Give our waiter robot its chest: a hollow, seamless skin round a steel frame that bears all the loads. 150 a year, with little money for tools. It is painted, and gets splashed and wiped.

The datum is the middle of the skirt's top, where it is screwed down at 103 each side, 40 ahead and behind. The skirt is 286 wide there, and reaches 118 ahead and 107 behind. The mast, its gussets and the cables come up through an opening in its middle, 170 by 170.

- A mast, 30 square, rises 5 ahead of the datum. The head's underside crosses it at 498 up, tilted 9 degrees forward. The plate and screws that hold the head hang 7 below that.
- The arms' bar, 40 square, runs across 36 behind and 324 up. It enters sideways with clamps that make it 52 deep, and must shift 7 back to pass its mounting.
- Shoulder caps are taped to upright flats 350 apart.
- The rear control panel, 156 by 204, needs a flat 110 behind, centred 268 up, an opening of 110 by 176, and M5 threads at 67 by 76 from its middle.
- An M16 socket sits in front, 20 up.

A closed body without seams, 150 times a year, suits rotomoulding: the tool is a simple hollow shell. I use PA6 with a 3 mm wall, rout the openings afterwards and paint it.

Such a moulding may be 1% off, nearly 5 mm over its height. So it is fixed at the waist only, by four M5 rivet nuts, and everything above has play. The neck has a hole of 32 by 34.5 that slides on the mast. Its top is tilted 9 degrees like the head and ends 13 below it. The side windows are 50 high round the 40 bar, 5 free above and below, and 64 deep so that the clamps can pass.

The chest swells to more than 350 wide and is cut off flat at 175 each side for the caps. The back is cut flat at 110 for the control panel, with its window and four rivet nuts. A 16.5 hole square to the front surface takes the socket.

CAD program (build123d, mm):

```python
"""Torso. It faces -y. Heights count from the floor: the brief's datum, the skirt's top, is at z = 830, and the torso stands 1 above it on its rivet nuts' heads."""

import math
from functools import cache
from build123d import *

WALL = 3
EDGE = 6
WAIST = 830
NECK = 1328
NOD = 9
NUT_HEAD = 1
NECK_GAP = 13
COLLAR_HOLE = (0, 0, 32, 34.5, 3)
TORSO = ((WAIST + NUT_HEAD, 142, -117, 113, 2.5), (900, 140, -120, 114, 2.5), (980, 151, -133, 121, 2.5), (1060, 170, -146, 129, 2.6), (1130, 183, -135, 131, 2.7), (1190, 180, -106, 124, 2.7), (1228, 145, -79, 103, 2.4), (1258, 92, -63, 69, 2.1), (1279, 59, -57, 51, 2), (1305, 52, -57, 47, 2), (1345, 52, -57, 47, 2))
TORSO_WIDEST = 5
WAIST_MOUTH = (0, 0, 170, 170, 25)
WAIST_SCREWS = [(x, y) for x in (-103, 103) for y in (-40, 40)]
RIVET_NUT_D = 7
TORSO_SIDE, TORSO_BACK = 175, 110  # flats for the shoulder caps and the control panel
PANEL_Z = 1098
PANEL_WINDOW = (0, 0, 110, 176, 12)
PANEL_SCREWS = [(x, y) for x in (-67, 67) for y in (-76, 76)]
RAIL_SOCKET_Z = 850
RAIL_SOCKET_HOLE = 16.5
MAST = 30
MAST_Y = -5
BAR = 40
BAR_PAD_T = 6
CLAMP = (30, 34, 6)
SHOULDER_Z = 1154
ARM_Y = MAST_Y + MAST / 2 + BAR_PAD_T + BAR / 2
CUT = Mode.SUBTRACT
SIDES = (-1, 1)


def blend(rows):
    """The row at any share of the way along a smooth curve through the given rows."""
    steps = [math.dist(a[:4], b[:4]) for a, b in zip(rows, rows[1:])]
    rates = [[(v - u) / h for u, v in zip(a, b)] for a, b, h in zip(rows, rows[1:], steps)]
    inner = [[(p * g + q * h) / (g + h) for p, q in zip(a, b)] for a, b, h, g in zip(rates, rates[1:], steps, steps[1:])]
    slopes = [[2 * r - s for r, s in zip(rates[0], inner[0])], *inner, [2 * r - s for r, s in zip(rates[-1], inner[-1])]]

    def row(share):
        s, k = share * sum(steps), 0
        while k < len(steps) - 1 and s > steps[k]:
            s, k = s - steps[k], k + 1
        t, h = s / steps[k], steps[k]
        return [(1 + 2 * t) * (1 - t) ** 2 * a + t * (1 - t) ** 2 * h * p + t * t * (3 - 2 * t) * b + t * t * (t - 1) * h * q for a, b, p, q in zip(rows[k], rows[k + 1], slopes[k], slopes[k + 1])]

    return row


def spot(row, angle, widest):
    """A point on one row's outline."""
    z, half, front, back, n = row
    c, s = math.cos(angle), math.sin(angle)
    r = (abs(c) ** n + abs(s) ** n) ** (-1 / n)
    middle = (back + front) / 2
    widest = middle if widest is None else widest
    return Vector(half * r * c, widest + (back - front) / 2 * r * s + (middle - widest) * (r * s) ** 2, z)


def sunk(row, share, angle, widest, depth):
    """The point that lies depth under the surface."""
    p = spot(row(share), angle, widest)
    return p - (spot(row(share), angle + 1e-4, widest) - p).cross(spot(row(share + 1e-5), angle, widest) - p).normalized() * depth


def share_at(row, share, angle, widest, depth, up, level):
    """The share of the way at which the point that lies depth under the surface is at that level along up."""
    for _ in range(12):
        z = sunk(row, share, angle, widest, depth).dot(up)
        share += (level - z) * 1e-4 / (sunk(row, share + 1e-4, angle, widest, depth).dot(up) - z)
    return share


@cache
def skin(rows, widest=None, depth=0, ends=None, folds=0):
    """A smooth solid along z through the rows; with depth, the body that lies that far under it. A flat end is (level, tilt, edge radius). The torso leaves folds at 0."""
    row, count, around, lines = blend(rows), 3 * len(rows), 32, []
    steps = [0.2 * i / count + 0.4 * (1 - math.cos(math.pi * i / count)) for i in range(count + 1)]  # closer at the ends
    for k in range(around):
        angle, rims, span = math.pi / 2 + 2 * math.pi * k / around, [], []
        for way, (level, tilt, edge) in zip(SIDES, ends or ((rows[0][0], 0, 0), (rows[-1][0], 0, 0))):
            radius, up = edge or depth, Vector(0, -math.sin(math.radians(tilt)), math.cos(math.radians(tilt)))
            span.append(share_at(row, max(way, 0), angle, widest, radius, up, level - way * radius))
            centre = sunk(row, span[-1], angle, widest, radius)
            out = sunk(row, span[-1], angle, widest, radius - 1) - centre
            rims.append([centre + (out * (1 - t / 4) + up * way * t / 4).normalized() * (radius - depth) for t in range(5)] if edge else [])
        shares = [span[0] + (span[1] - span[0]) * t for t in steps]
        side = [sunk(row, s, angle, widest, depth - folds * math.sin(math.pi * s) ** 2 * s * (1 + math.sin(26 * s + 3 * angle))) for s in shares]
        lines.append((rims[0][::-1], side, rims[1]))
    bands = [[Wire([Edge.make_spline(list(ring), periodic=True, parameters=list(range(around + 1)))]) for ring in zip(*band)] for band in zip(*lines) if band[0]]
    if len(bands) == 1:
        return Solid.make_loft(bands[0])
    return Solid(Shell([Face(bands[0][0]), *(face for band in bands for face in Shell.make_loft(band).faces()), Face(bands[-1][-1])]))


def front_of(body, x, z, pick=min):
    """The plane that touches a body's front at x, z; with max, its back."""
    point, normal = pick(body.faces().sort_by(SortBy.AREA)[-1].find_intersection_points(Axis((x, -1000, z), (0, 1, 0))), key=lambda hit: hit[0].Y)
    return Plane(point, x_dir=Vector(0, 0, 1).cross(normal), z_dir=normal)


def opening(x, y, width, length, radius):
    """A rounded rectangle, as a sketch."""
    with BuildSketch() as sketch:
        with Locations((x, y)):
            RectangleRounded(width, length, radius)
    return sketch.sketch


PANEL_PLANE = Plane((0, TORSO_BACK, PANEL_Z), x_dir=(-1, 0, 0), z_dir=(0, 1, 0))
NECK_UP = Vector(0, -math.sin(math.radians(NOD)), math.cos(math.radians(NOD)))
COLLAR_PLANE = Plane(Vector(0, MAST_Y, NECK - NECK_GAP - WALL / 2) + NECK_UP * WALL / 2, x_dir=(1, 0, 0), z_dir=NECK_UP)  # the torso's top
COLLAR_LEVEL = COLLAR_PLANE.origin.dot(NECK_UP)
BAR_WINDOW = (ARM_Y + 4, SHOULDER_Z, BAR + 3 * CLAMP[2] + 6, BAR + 10, 4)  # wide enough for the bar's clamps to pass behind its mounting on the mast


@cache
def torso_body(depth=0):
    body = skin(TORSO, TORSO_WIDEST, depth, ((WAIST + NUT_HEAD, 0, EDGE), (COLLAR_LEVEL, NOD, EDGE))).split(PANEL_PLANE.offset(-depth), Keep.BOTTOM)
    return body.split(Plane.YZ.offset(TORSO_SIDE - depth), Keep.BOTTOM).split(Plane.YZ.offset(depth - TORSO_SIDE), Keep.TOP)


@cache
def rail_socket_plane():
    return front_of(skin(TORSO, TORSO_WIDEST), 0, RAIL_SOCKET_Z)


with BuildPart() as part:
    add(torso_body())
    add(torso_body(WALL), mode=CUT)
    with BuildSketch(Plane.XY.offset(WAIST + NUT_HEAD)):
        add(opening(*WAIST_MOUTH))
        with Locations(*WAIST_SCREWS):
            Circle(RIVET_NUT_D / 2)
    with BuildSketch(COLLAR_PLANE):
        add(opening(*COLLAR_HOLE))
    with BuildSketch(rail_socket_plane()):
        Circle(RAIL_SOCKET_HOLE / 2)
    with BuildSketch(PANEL_PLANE):
        add(opening(*PANEL_WINDOW))
        with Locations(*PANEL_SCREWS):
            Circle(RIVET_NUT_D / 2)
    extrude(amount=WALL + 2, both=True, mode=CUT)
    with BuildSketch(Plane.YZ):
        add(opening(*BAR_WINDOW))
    extrude(amount=TORSO_SIDE + 1, both=True, mode=CUT)

result = part.part
```
